This pinion sits on the servo motor of a robot's elbow and drives a 96-tooth wheel of module 2, 20° pressure angle, whose axis lies 120 mm away. Measured from the motor's mounting face, the wheel's teeth span 29 to 49 mm; the 22 mm shaft has a shoulder at 8 mm, ends at 50.5 mm with an M10 thread, and carries a key 6 mm wide that stands 2.5 mm proud from 12 to 46.5 mm. The greased chamber round it is 63 mm across and 67 mm deep, and must also hold the end screw with its washer, 14 mm together. Torque is 12 N m, with peaks of 21, at up to 4,300 rpm in both directions, with little backlash. The yearly need is 1,500.

Centre distance and module leave 24 teeth, enough to avoid undercut. At peak the tooth force is 21 / 0.024 = 875 N. Over the wheel's 20 mm that is about 65 MPa at the root and 505 MPa of pressure on the flanks, where tempered 42CrMo4 bears some 750, so it is strong enough without a hardened case. The blank is turned from tempered steel and hobbed last, on its bore, so no quench distorts the teeth. Each tooth is thinned by 0.06 mm, and the wheel's teeth by as much, which gives the pair 0.12 mm of backlash.

The teeth run from 28 to 51 mm and overlap the wheel at both ends. Behind them a 38 mm hub reaches back to the shaft's shoulder. It is smaller than the 43 mm root circle, so the hob runs out freely over it.

The pinion ends 0.5 mm past the shaft, so the washer clamps the pinion and not the shaft. Screw and washer then end at 65 mm, 2 mm short of the chamber's floor. The keyway leaves 7.4 mm of steel between its corners and the root circle.

The part in FreeCAD (millimetres):

```python
"""J3 pinion."""

import math
import FreeCAD as App
import Part
from FreeCAD import Vector

KEY = {22: (6, 2.5)}  # DIN 6885 by shaft: width, height above the shaft
LEAD_IN = 0.5

SHAFT = 22
SHOULDER = 8
SHAFT_END = 50.5
HUB = 38
WHEEL_END = 46
MOTOR_SEAT = 75
J3_MODULE = 2
PINION_TEETH = 24

PRESSURE_ANGLE = 20
BACKLASH = 0.06

ORIGIN = Vector(0, 0, 0)
AXIS = Vector(0, 0, 1)


def gap_angle(radius, module, teeth, backlash, pressure_angle):
    """From the middle of a tooth gap to its involute flank."""
    pitch, alpha = module * teeth / 2, math.radians(pressure_angle)
    roll = math.acos(min(pitch * math.cos(alpha) / radius, 1))
    return math.pi / 2 / teeth + backlash / 2 / pitch + math.tan(roll) - roll - math.tan(alpha) + alpha


def flank(module, teeth, backlash=BACKLASH, pressure_angle=PRESSURE_ANGLE):
    """One side of a tooth gap, as (radius, angle from the gap's middle), from the root to past the tip."""
    pitch = module * teeth / 2
    root = pitch - 1.25 * module
    low, high = max(pitch * math.cos(math.radians(pressure_angle)), root + 0.2 * module), pitch + 1.2 * module
    radii = (root, *(low + (high - low) * share for share in (0, 0.12, 0.35, 0.65, 1)))
    return [(radius, gap_angle(radius, module, teeth, backlash, pressure_angle)) for radius in radii]


def spline(points):
    curve = Part.BSplineCurve()
    curve.interpolate(points)
    return curve.toShape()


def line(a, b):
    return Part.LineSegment(a, b).toShape()


def tooth_gap(side):
    other = [Vector(p.x, -p.y, p.z) for p in side]
    return Part.Wire([
        line(side[0], side[1]),
        spline(side[1:]),
        line(side[-1], other[-1]),
        spline(other[1:]),
        line(other[1], other[0]),
        line(other[0], side[0]),
    ])


def straight_gap(side, start, end):
    points = [Vector(r * math.cos(a), r * math.sin(a), start) for r, a in side]
    return Part.Face(tooth_gap(points)).extrude(Vector(0, 0, end - start))


def keyway_top(bore):
    return bore / 2 + KEY[bore][1] + 0.3


def pinion(module, teeth, bore, hub, back, start, end):
    """A spur gear with teeth from start to end; a tooth and the key lie on +x."""
    tip, hub_r, bore_r = module * (teeth + 2) / 2, hub / 2, bore / 2
    profile = [
        (hub_r - LEAD_IN, back),
        (hub_r, back + LEAD_IN),
        (hub_r, start),
        (tip - LEAD_IN, start),
        (tip, start + LEAD_IN),
        (tip, end - LEAD_IN),
        (tip - LEAD_IN, end),
        (bore_r + LEAD_IN, end),
        (bore_r, end - LEAD_IN),
        (bore_r, back + LEAD_IN),
        (bore_r + LEAD_IN, back),
    ]
    points = [Vector(r, 0, z) for r, z in profile]
    blank = Part.Face(Part.makePolygon(points + points[:1])).revolve(ORIGIN, AXIS, 360)
    # the seam of the revolved faces lies in a tooth gap and in the keyway
    blank = blank.rotated(ORIGIN, AXIS, 180 / teeth)

    # the gaps clear the hub, so they can run past both ends of the teeth
    gap = straight_gap(flank(module, teeth), start - 1, end + 1)
    gaps = [gap.rotated(ORIGIN, AXIS, (k + 0.5) * 360 / teeth) for k in range(teeth)]

    width = KEY[bore][0]
    keyway = Part.makeBox(keyway_top(bore), width, end - back + 2, Vector(0, -width / 2, back - 1))
    return blank.cut(gaps).cut(keyway).removeSplitter()


result = pinion(J3_MODULE, PINION_TEETH, SHAFT, HUB, SHOULDER, MOTOR_SEAT - WHEEL_END - 1, SHAFT_END + 0.5)
Part.show(result)
```
